We need the main strut of the shank of a powered leg brace: 120 a year, light, and stiff when the knee drives with 60 N m.

Datum: the axis of its upper hinge pin, which runs fore and aft. x is forward, y up, z away from the leg.
- The pin is 8 mm. It sits in a fork 24.6 wide, whose floor is 8.2 above the axis.
- Two bought bushes, 10 outside and 9.5 long, have flanges 15 × 1. A wave washer beside them, 0.6 high as fitted, takes up the side play.
- The strut must stop on the fork's floor at 7 degrees outward and 13 inward.
- A bar 12 × 4 slides in from below, centred at z = -3.5. Its top is at y = -110, and it moves 50 up and 60 down.
- An M6 screw at y = -186 locks the bar from outside.
- The calf cuff's sleeve wraps the strut from y = -15 down, with a wall 0.2 off its leg side. It is held on the outer face, with M4 screws at y = -35, -176 and -196.

Expect sweat and knocks.

Stiffness against knee torque comes from width fore and aft. The strut is 17 wide and 11.3 thick, milled from 7075-T6 and anodised.

The bar runs in a channel 12.1 wide and 4.05 deep, open to the leg side. An open channel is milled from one side; a closed slot this long could not be reached. The sleeve's wall on the leg side keeps the bar in, also against the push of the lock screw. The channel ends at y = -60, where the bar stops at its shortest setting. The web left over it is 7.25 thick. Even with all 60 N m at the channel, the section modulus of 474 mm³ gives 127 MPa.

At the top the strut widens to an eye of 22. With the two 1 mm flanges it fills the fork but for 0.6, and it sets the bushes far apart against the tilting torque. Two corners, 9.3 from the axis on an eye of 8 radius, meet the fork's floor at the two end angles. So the stops need no extra pieces.

All threads for sleeve and lock go right through the strut.

The model, in CadQuery:

```python
"""Strut of the shank. The origin lies on the axis of the upper hinge pin, in the middle of the eye."""

import math
import cadquery as cq

ALIGN_RANGE = (-7, 13)
HINGE_AT = (-280, -3.5)  # y and z of the lower pin on the shank
SLIDE_RANGE = (-60, 50)
KNUCKLE_R = 8
UPRIGHT_EYE_W = 22
FORK_FLOOR, STOP_CORNER = 8.2, 9.3
BUSH_OD = 10
UPRIGHT_W, UPRIGHT_Z, UPRIGHT_END = 17, (-5.5, 5.8), -208
UPRIGHT_NECK = -11
BAR_W, BAR_T, BAR_LENGTH, BAR_END_R = 12, 4, 170, 5.5
CHANNEL_END = HINGE_AT[0] + BAR_LENGTH + SLIDE_RANGE[1]
BAR_PITCH = 10
LOCK_Y, SLEEVE_SCREW_Y = -186, -35
LOCK_D = 6
SLEEVE_FOOT_SCREWS = [(0, LOCK_Y + side * BAR_PITCH) for side in (1, -1)]


def polar(radius, angle):
    return (radius * math.cos(math.radians(angle)), radius * math.sin(math.radians(angle)))


def stop_eye(radius, floor, corner, swing, toward):
    """Kites from the centre of a hinge's eye to its two corners that meet the floor of its fork at the ends of swing."""
    reach = math.degrees(math.acos(floor / corner))
    back = math.degrees(math.acos(radius / corner))
    angles = (toward + swing[0] - reach, toward + swing[1] + reach)
    return [[(0, 0), polar(radius, a - back), polar(corner, a), polar(radius, a + back)] for a in angles]


def eye_fillet(z, radius):
    """Ends of the fillet between the strut's face at height z and the eye: on the face, on the eye."""
    center_z = z + math.copysign(radius, z)
    center_y = -math.sqrt((KNUCKLE_R + radius) ** 2 - center_z**2)
    scale = KNUCKLE_R / (KNUCKLE_R + radius)
    return (center_y, z), (center_y * scale, center_z * scale)


CHANNEL_W, CHANNEL_TOP_Z = BAR_W + 0.1, HINGE_AT[1] + BAR_T / 2 + 0.05
NECK_R = (UPRIGHT_EYE_W - UPRIGHT_W) / 2

low_face, low_eye = eye_fillet(UPRIGHT_Z[0], 5.5)
top_face, top_eye = eye_fillet(UPRIGHT_Z[1], 5.5)
low_kite, top_kite = stop_eye(KNUCKLE_R, FORK_FLOOR, STOP_CORNER, [-a for a in reversed(ALIGN_RANGE)], 0)

# Side profile with the bore of the eye
upright = (
    cq.Workplane("YZ")
    .moveTo(UPRIGHT_END, UPRIGHT_Z[0])
    .lineTo(*low_face)
    .tangentArcPoint(low_eye, relative=False)
    .tangentArcPoint(low_kite[1], relative=False)
    .lineTo(*low_kite[2])
    .lineTo(*low_kite[3])
    .tangentArcPoint(top_kite[1], relative=False)
    .lineTo(*top_kite[2])
    .lineTo(*top_kite[3])
    .tangentArcPoint(top_eye, relative=False)
    .tangentArcPoint(top_face, relative=False)
    .lineTo(UPRIGHT_END, UPRIGHT_Z[1])
    .close()
    .moveTo(0, 0)
    .circle(BUSH_OD / 2)
    .extrude(UPRIGHT_EYE_W / 2, both=True)
)
upright = upright.faces("<X or >X").edges(cq.selectors.RadiusNthSelector(0)).chamfer(0.3)

# Narrow shank below the eye
air = (
    cq.Workplane("XY", origin=(UPRIGHT_W / 2, UPRIGHT_END, -KNUCKLE_R))
    .box(UPRIGHT_EYE_W - UPRIGHT_W / 2, UPRIGHT_NECK - UPRIGHT_END, 2 * KNUCKLE_R, centered=False)
    .edges("|Z")
    .edges(">Y")
    .edges("<X")
    .fillet(NECK_R)
)
upright = upright.cut(air).cut(air.mirror("YZ"))

# Channel for the bar
channel = (
    cq.Workplane("XY", origin=(0, CHANNEL_END + UPRIGHT_END, CHANNEL_TOP_Z - 2 * BAR_T))
    .box(CHANNEL_W, -UPRIGHT_END, 2 * BAR_T, centered=(True, False, False))
    .edges("|Z")
    .fillet(BAR_END_R)
)
upright = upright.cut(channel)

# Screw holes and lock hole
top = cq.Workplane("XY", origin=(0, 0, UPRIGHT_Z[1]))
upright = (
    upright.copyWorkplane(top)
    .pushPoints([(0, SLEEVE_SCREW_Y), *SLEEVE_FOOT_SCREWS])
    .hole(4, 20)
    .copyWorkplane(top)
    .pushPoints([(0, LOCK_Y)])
    .hole(LOCK_D, 20)
)

result = upright
```
